A drone's carbon arm tube is bonded in an aluminium socket, and we want it squeezed there as well, so that the bond's edge doesn't peel. Your part does the squeezing.

The socket's sleeve is 48 mm outside, with a wall of about 4 mm over a 40 mm tube. From its open end, two opposite slits run 20 mm along it, each 3 mm wide. At that end the arm bends with up to 159 N m, upward in flight and downward on landing.

When the arm is folded, the frame comes near: stay within 45 mm of the tube's axis. A dealer must be able to tighten the part from one side with a hex key, without holding a nut. It is rained on and hosed. 3,000 a year.

A split ring with one screw squeezes the sleeve evenly and goes on over its end. It is 20 mm long, as long as the slits, since the sleeve can't close beyond them.

At 3,000 a year a closed profile in 6061-T6 pays: the outline with its ear comes from the die, and each slice is bored to 48 mm and parted on the lathe. Drilling and tapping follow, and the 3 mm slit is cut last, so that the ring is still whole while it is bored.

The ring is 68 mm outside, with 10 mm of wall over most of its round. The ear reaches 40 mm from the axis, inside the 45 mm allowed. Its M5 screw stands 33 mm out, which leaves 6 mm of metal to the bore. One half of the ear is drilled clear and the other is tapped, so no nut is needed. Six 4 mm holes run through the ring.

The part in CadQuery (millimetres):

```python
"""Arm collar."""

import cadquery as cq

CLEAR = {3: 3.4, 4: 4.5, 5: 5.5}
SOCKET_D = 48
SLIT = 3
COLLAR_D, COLLAR_L, COLLAR_PCD, COLLAR_SCREW_Y, COLLAR_LUG = 68, 20, 58, 33, (39, 11)

lug = (
    cq.Workplane("XY")
    .box(COLLAR_L, COLLAR_LUG[0], 2 * COLLAR_LUG[1], centered=(False, False, True))
    .translate((0, -COLLAR_LUG[0], 0))
    .edges("|X")
    .fillet(1.5)
)
flat = cq.Workplane("YZ").center(5 - COLLAR_SCREW_Y - 20 / 2, 0).rect(20, COLLAR_D).extrude(COLLAR_L)
socket = cq.Workplane("YZ").circle(SOCKET_D / 2).extrude(COLLAR_L)
holes = cq.Workplane("YZ").polarArray(COLLAR_PCD / 2, -125, 250, 6).circle(2).extrude(COLLAR_L)
slit = (
    cq.Workplane("XY")
    .box(COLLAR_L, COLLAR_D, SLIT, centered=(False, False, True))
    .translate((0, -COLLAR_D, 0))
)

part = (
    cq.Workplane("YZ")
    .circle(COLLAR_D / 2)
    .extrude(COLLAR_L)
    .cut(flat)
    .union(lug)
    .cut(socket)
    .cut(holes)
    .cut(slit)
)

# M5 clamp screw: clearance above the slit, thread below it
result = (
    part.copyWorkplane(cq.Workplane("XY", origin=(0, 0, COLLAR_LUG[1])))
    .pushPoints([(COLLAR_L / 2, -COLLAR_SCREW_Y)])
    .cboreHole(5, CLEAR[5], COLLAR_LUG[1], 2 * COLLAR_LUG[1] + 2)
)
```
